- Closes one side of a robot's wrist joint, and carries the shaft's free end in the housing. Distances run outward from the joint's middle plane.
- Shaft: 35 mm, ends at 80, with an M8 thread in its end.
- Housing cheek: from 51 to 84, bored 50 mm, with six M5 on a 63 mm circle in its outer face.
- Taper roller bearing: its inner ring ends at 39, and a shim of about 0.5 mm follows. This part must press on the shim to set the play.
- A seal for a 50 mm shaft runs on it between 41 and 48.
- Up to 2.5 kN across the shaft, by estimate.
- Must come out again for service, though it fits closely.
- 300 a year, in dust.

One sleeve can do all three jobs: fill the cheek's bore, carry the seal and press on the bearing. It is turned from 42CrMo4 and ground to 49.98 mm, which gives 0.02 mm of play in the cheek and a smooth track for the lip. Over 33 mm of cheek, 2.5 kN is only 1.5 MPa.

The sleeve starts at 39.5 and has a 7.5 mm wall round the shaft, with a bore of 35.03 mm. That bore ends at 81, 1 mm past the shaft, so the M8 screw in the middle draws the cap against the bearing and never bottoms on the shaft.

A head of 76 × 7 mm seats on the cheek with six counterbored M5. Two more M5 threads between them jack the cap out of its close fit.

The part in build123d (millimetres):

```python
"""Wrist cap."""

import math
from typing import NamedTuple
from build123d import *

LEAD = 0.8
SLIP = 0.02
SHIM = 0.5
PITCH = {3: 0.5, 4: 0.7, 5: 0.8, 6: 1, 8: 1.25, 10: 1.5, 12: 1.75, 16: 2, 20: 2.5}
CORE = {3: 2.5, 4: 3.3, 5: 4.2, 6: 5, 8: 6.8, 10: 8.5, 12: 10.2, 16: 14}
CLEAR = {3: 3.4, 4: 4.5, 5: 5.5, 6: 6.6, 8: 9, 10: 11, 12: 13.5, 16: 18}
SINK = {4: 8, 5: 10, 6: 11, 8: 15, 10: 18, 12: 20, 16: 26}
WAYS = {"+X": (1, 0, 0), "-X": (-1, 0, 0), "+Y": (0, 1, 0), "-Y": (0, -1, 0), "+Z": (0, 0, 1), "-Z": (0, 0, -1)}
ORIGIN = (0, 0)


def polar(r, angle, about=ORIGIN):
    return (about[0] + r * math.cos(math.radians(angle)), about[1] + r * math.sin(math.radians(angle)))


def ring(pcd, count, start=0, about=ORIGIN):
    return [polar(pcd / 2, start + 360 * k / count, about) for k in range(count)]


def facing(way, point, level):
    """The place on a face that looks along `way` at `level`; point holds the other two coordinates."""
    at = list(point)
    at.insert("XYZ".index(way[1]), level)
    return Plane(origin=at, x_dir=(0, 1, 0) if way[1] == "X" else (1, 0, 0), z_dir=WAYS[way]).location


class Holes(NamedTuple):
    """Like holes, drilled into a face. With a thread, d is the tap drill."""

    way: str
    level: float
    points: list
    d: float
    depth: float
    thread: float = 0
    tap: float = 0
    sink: tuple = ()  # counterbore or spot face: diameter, depth below the level, metal above it
    reamed: bool = False
    pitch: float = 0
    cone: float = 0  # countersink
    frame: Location = Location()  # of a slanted face

    def mouths(self):
        return [self.frame * facing(self.way, p, self.level) for p in self.points]

    def places(self, lift=0):
        """Where screws bear: on the face, or on the floor of the counterbore."""
        return [mouth * Pos(0, 0, lift - (self.sink[1] if self.sink else 0)) for mouth in self.mouths()]


def tapped(way, level, points, size, length, through=False, **more):
    return Holes(way, level, points, CORE[size], length + (4 if through else 3) * PITCH[size], size, length + 2 * PITCH[size] * through, **more)


def clearance(way, level, points, size, length, sunk=None, proud=0):
    return Holes(way, level, points, CLEAR[size], length + 2, sink=() if sunk is None else (SINK[size], sunk, proud))


def turned(profile, angle=360):
    """A solid of revolution about Z from (diameter, z) corners."""
    with BuildPart() as part:
        with BuildSketch(Plane.XZ):
            Polygon(*[(d / 2, z) for d, z in profile], align=None)
        revolve(axis=Axis.Z, revolution_arc=angle)
    return part.part


def drill(*groups):
    """Takes holes out of the part that is being built."""
    for h in groups:
        over = h.sink[2] if h.sink else 0
        side, z = [], over
        if h.sink:
            z = -h.sink[1]
            side += [(h.sink[0], over), (h.sink[0], z)]
        if h.cone:
            z = -(h.cone - h.d) / 2
            side += [(h.cone, 0)]
        if h.thread:
            side += [(h.thread, z), (h.thread, -h.tap)]
            z = -h.tap
        side += [(h.d, z), (h.d, -h.depth), (0, -h.depth - 0.3 * h.d), (0, over)]
        tool = turned(side)
        add([mouth * tool for mouth in h.mouths()], mode=Mode.SUBTRACT)


WRIST_BEARING = (35, 62, 18, 14)
WRIST_BEARING_Z = 21
CHEEK = (51, 84)
JOURNAL_D, WRIST_CAP_D, WRIST_CAP, WRIST_CAP_PCD = 50, 76, 7, 63
WRIST_CAP_POINTS = ring(WRIST_CAP_PCD, 6, 30)
CONE_Z = WRIST_BEARING_Z + WRIST_BEARING[2]  # outer faces of the wrist's bearings
SHAFT_END = 4 - CHEEK[1]
SLEEVE_Z = CONE_Z + SHIM
HEAD_RIM = [(JOURNAL_D - SLIP, CHEEK[1]), (WRIST_CAP_D, CHEEK[1]), (WRIST_CAP_D, CHEEK[1] + WRIST_CAP - 1), (WRIST_CAP_D - 2, CHEEK[1] + WRIST_CAP)]
HEAD_SIDE, SLEEVE_SIDE = ([(JOURNAL_D - 2, z), (JOURNAL_D - SLIP, z + 1.5), *HEAD_RIM] for z in (CONE_Z, SLEEVE_Z))
WRIST_CAP_HOLES = clearance("+Z", CHEEK[1] + WRIST_CAP, WRIST_CAP_POINTS, 5, WRIST_CAP, 5)
SLEEVE_BORE = WRIST_BEARING[0] + 0.03
END_CAP_HOLES = [WRIST_CAP_HOLES, Holes("+Z", CHEEK[1] + WRIST_CAP, [ORIGIN], CLEAR[8], 14), tapped("+Z", CHEEK[1] + WRIST_CAP, ring(WRIST_CAP_PCD, 2), 5, WRIST_CAP, True)]  # the last two jack the cap out

with BuildPart() as cap:
    add(turned([(0, 1 - SHAFT_END), (SLEEVE_BORE, 1 - SHAFT_END), (SLEEVE_BORE, SLEEVE_Z + LEAD), (SLEEVE_BORE + 2 * LEAD, SLEEVE_Z), *SLEEVE_SIDE, (0, SLEEVE_SIDE[-1][1])]))
    drill(*END_CAP_HOLES)

result = cap.part
```
